- Pulls a vacuum valve's disc onto its seat, and lifts it 30 mm.
- Datum: the underside of the shim below the disc, with the valve shut. Depths are measured down from it.
- Top: a 1.5 mm shim, then the disc's boss with a blind M8 thread 12 mm deep.
- Bottom: the drive's yoke, its top face at 180.5 mm, with a blind M8 thread 13 mm deep. A 2 mm cross hole in the yoke vents the thread's foot.
- Two bronze bushes of 12.8 mm bore guide it, from 8 to 23 mm and from 125.5 to 140.5 mm.
- Load: 1.7 kN of pull, and up to 13 N m of bending at the yoke.
- The disc is unscrewed for service with the valve open, and the stem must be held meanwhile.
- It works at 1e-6 mbar, where blind threads must not trap air.
- 100 a year.

A ground 304 bar of 12.7 mm fits the bushes as bought, and only its ends need turning. The body is 180.5 mm long between shoulders, with an M8 stud of 11 mm at each end.

The narrowest section is the 6.25 mm relief beside each thread. At the top a vent hole leaves 27.5 mm², so 1.7 kN gives 62 MPa. At the bottom the joint needs about 7.6 kN of preload to stay shut under the bending. That is 250 MPa, so the bar must be cold-drawn.

Two flats, 10 mm apart, take a spanner just below the upper shoulder. They are 8 mm long and end where the upper bush begins with the valve shut, so they never run into it.

A 2 mm hole down the upper stud meets a cross hole, and lets air out of the disc's blind thread. The flats are milled after turning.

The part in FreeCAD (millimetres):

```python
"""Valve stem. With the valve open, a spanner holds it by its flats while the disc is unscrewed.

z points up from the disc's sealing face with the valve shut; the brief's datum, the upper shoulder, is at z = -9.5.
"""

import FreeCAD as App
import Part
from FreeCAD import Vector

X = Vector(1, 0, 0)
Z = Vector(0, 0, 1)
PITCH = 1.25
VENT_D = 2
DISC_BOSS = 8
STEM_D = 12.7
STUD_D = 8
CRANK_Z = -207
THROW = 15
STEM_SHIM = 1.5
STEM_FLATS = 10
STEM_STUD = 11
YOKE_TOP = CRANK_Z - THROW + 32

shoulder = -DISC_BOSS - STEM_SHIM
foot = YOKE_TOP - STEM_STUD
tip = shoulder + STEM_STUD

# The relief and the chamfer of an outside thread.
r = STUD_D / 2
relief_r = r - 0.7 * PITCH
relief = 2 * PITCH
chamfer = 0.6 * PITCH

# A closed (r, z) profile, revolved about z
points = [
    (0, foot),
    (r - chamfer, foot),
    (r, foot + chamfer),
    (r, YOKE_TOP - relief),
    (relief_r, YOKE_TOP - relief),
    (relief_r, YOKE_TOP),
    (STEM_D / 2, YOKE_TOP),
    (STEM_D / 2, shoulder),
    (relief_r, shoulder),
    (relief_r, shoulder + relief),
    (r, shoulder + relief),
    (r, tip - chamfer),
    (r - chamfer, tip),
    (0, tip),
]
profile = Part.makePolygon([Vector(x, 0, z) for x, z in points + points[:1]])
piece = Part.Face(profile).revolve(Vector(0, 0, 0), Z, 360)

# Lets a blind thread be pumped out: a hole along the stud, and a cross hole that meets its foot
bore_depth = STEM_STUD + 5
piece = piece.cut(Part.makeCylinder(VENT_D / 2, bore_depth, Vector(0, 0, tip - bore_depth), Z))

vent = Part.makeCylinder(VENT_D / 2, STEM_D / 2 + 2)
# This turn takes z to x, and puts the seam at the side, where the edges of the two holes cross
vent.Placement = App.Placement(
    Vector(-STEM_D / 2 - 1, 0, shoulder - 4), App.Rotation(Vector(1, 1, 1), 120)
)
piece = piece.cut(vent)

# Spanner flats
for y in (-STEM_FLATS / 2 - STEM_D, STEM_FLATS / 2):
    piece = piece.cut(Part.makeBox(STEM_D, STEM_D, 8, Vector(-STEM_D / 2, y, shoulder - 8)))

result = piece.removeSplitter()
Part.show(result)
```
